A toy tank's mist maker needs a vessel for at least 10 ml of water, 100,000 a year. Take as datum the mist disc's axis at the face where a tail nozzle clamps it: the disc sits in a silicone ring 17 mm across and 3 mm thick, fed by a 5 mm wick that runs forward into the water, its two 0.8 mm leads leave upward just ahead of the clamping face, and the nozzle is held by two 2.3 mm screws 12.5 mm to either side. A flat lid, 24 × 32 mm, is welded on 18.5 mm above the axis, from 5.5 to 29.5 mm ahead of the datum, and hangs the vessel in the hull by two screws; two hull ribs, 9 mm to either side, offer a stop 8.35 mm ahead and from 5.6 mm below the axis downward, for when the nozzle is knocked.

The vessel must hold water, grip a disc and pass a knock into the hull. ABS moulds well and welds to a lid of the same material. The walls are 1.5 mm with rounded inner corners, and the open top lets the core draw; the room holds about 12 ml.

A round boss on the rear wall carries the disc. Its 17 mm recess is 2.6 mm deep, less than the ring's 3 mm, so the nozzle squeezes the ring and seals it. A 5 mm hole grips the wick and leads it through the wall. One slide frees this seat.

The screw holes lie in ears beside the boss and end 2 mm short of the water, so they cannot leak. A skirt under the floor reaches down behind the hull's ribs with a gap of 0.25 mm, so most of a hard blow on the nozzle goes straight to the hull. The skirt's foot, 10.1 mm below the axis, meets the ribs first, and the lid lies 18.5 mm above the axis, so the lid's fixing still takes 10.1 / 28.6 of the blow, about a third.

The model, in FreeCAD:

```python
"""Tank. Its rear wall carries the seat of the mist disc and two bosses for the nozzle; the skirt under it stands behind two ribs of the hull.

x is forward, y left and z up; the brief's datum lies at (-114, 0, 63.5)."""

import math
import FreeCAD as App
import Part
from FreeCAD import Vector

CASE_WALL = 1.5
DRAFT = 1.0
RIB_DRAFT = 0.6
SMALL_PILOT = 1.8
NOZZLE_Z = 63.5
TANK_X = (-108.5, -84.5)
TANK_Y = 16
TANK_Z = (59, 82)
MIST_SEAT_X = -114
MIST_SCREW_Y = 12.5
TANK_SKIRT = 2.6
AHEAD = Vector(1, 0, 0)
BACK = Vector(-1, 0, 0)


def prism(x0, x1, y0, y1, top, depth, angle):
    """A rectangle extruded down from height top, narrowing by the draft angle."""
    by = depth * math.tan(math.radians(angle))
    # the wedge narrows along y, which is then turned to point down
    wedge = Part.makeWedge(x0, -top, y0, y0 + by, x0 + by,
                           x1, depth - top, y1, y1 - by, x1 - by)
    return wedge.rotated(Vector(0, 0, 0), Vector(1, 0, 0), -90)


def slot_wire(x, y, z, r):
    """A slot across x, with its end centres at -y and y."""
    return Part.Wire([
        Part.LineSegment(Vector(x, -y, z + r), Vector(x, y, z + r)).toShape(),
        Part.Arc(Vector(x, y, z + r), Vector(x, y + r, z), Vector(x, y, z - r)).toShape(),
        Part.LineSegment(Vector(x, y, z - r), Vector(x, -y, z - r)).toShape(),
        Part.Arc(Vector(x, -y, z - r), Vector(x, -y - r, z), Vector(x, -y, z + r)).toShape(),
    ])


def slot(x, y, z, width, depth, angle):
    """A slot extruded backward from x, narrowing by the draft angle."""
    by = depth * math.tan(math.radians(angle))
    return Part.makeLoft([slot_wire(x, y, z, width / 2), slot_wire(x - depth, y, z, width / 2 - by)], True, True)


def eased(tray, rim, radius):
    """A tray or its room, with all edges rounded but those of its rim, at height rim."""
    return tray.makeFillet(radius, [edge for edge in tray.Edges if abs(edge.CenterOfMass.z - rim) > 0.01])


def peg(at, toward, d, length, angle=0.0):
    """A round boss or core pin, d across at its start and narrowing by the draft angle."""
    if angle:
        return Part.makeCone(d / 2, d / 2 - length * math.tan(math.radians(angle)), length, at, toward)
    return Part.makeCylinder(d / 2, length, at, toward)


def block(x0, x1, y0, y1, z0, z1):
    return Part.makeBox(x1 - x0, y1 - y0, z1 - z0, Vector(x0, y0, z0))


def tank_room():
    room = prism(TANK_X[0] + CASE_WALL, TANK_X[1] - CASE_WALL, -TANK_Y + CASE_WALL, TANK_Y - CASE_WALL,
                 TANK_Z[1], TANK_Z[1] - TANK_Z[0] - CASE_WALL, DRAFT)
    return eased(room, TANK_Z[1], CASE_WALL / 2)


(x0, x1), (z0, z1) = TANK_X, TANK_Z
boss_depth = x0 + 1 - MIST_SEAT_X

tank = prism(x0, x1, -TANK_Y, TANK_Y, z1, z1 - z0, DRAFT)
tank = tank.fuse(prism(x0 + 0.38, x0 + TANK_SKIRT, -12, 12, z0 + 1, 6.6, RIB_DRAFT))
tank = tank.fuse(peg(Vector(x0 + 1, 0, NOZZLE_Z), BACK, 19.6, boss_depth, DRAFT))
tank = tank.fuse(slot(x0 + 1, MIST_SCREW_Y, NOZZLE_Z, 4.6, boss_depth, DRAFT))
tank = tank.removeSplitter()

tank = tank.cut(tank_room())
for tool in [
    peg(Vector(MIST_SEAT_X - 0.01, 0, NOZZLE_Z), AHEAD, 17, 2.61),
    peg(Vector(MIST_SEAT_X, 0, NOZZLE_Z), AHEAD, 13.4, 5.2),
    peg(Vector(MIST_SEAT_X, 0, NOZZLE_Z), AHEAD, 5, 9),
    block(MIST_SEAT_X - 1, MIST_SEAT_X + 1.1, -1.2, 1.2, NOZZLE_Z + 8, NOZZLE_Z + 11),
    peg(Vector(MIST_SEAT_X - 1, MIST_SCREW_Y, NOZZLE_Z), AHEAD, SMALL_PILOT, 6.3),
    peg(Vector(MIST_SEAT_X - 1, -MIST_SCREW_Y, NOZZLE_Z), AHEAD, SMALL_PILOT, 6.3),
]:
    tank = tank.cut(tool)

result = tank.removeSplitter()
Part.show(result)
```
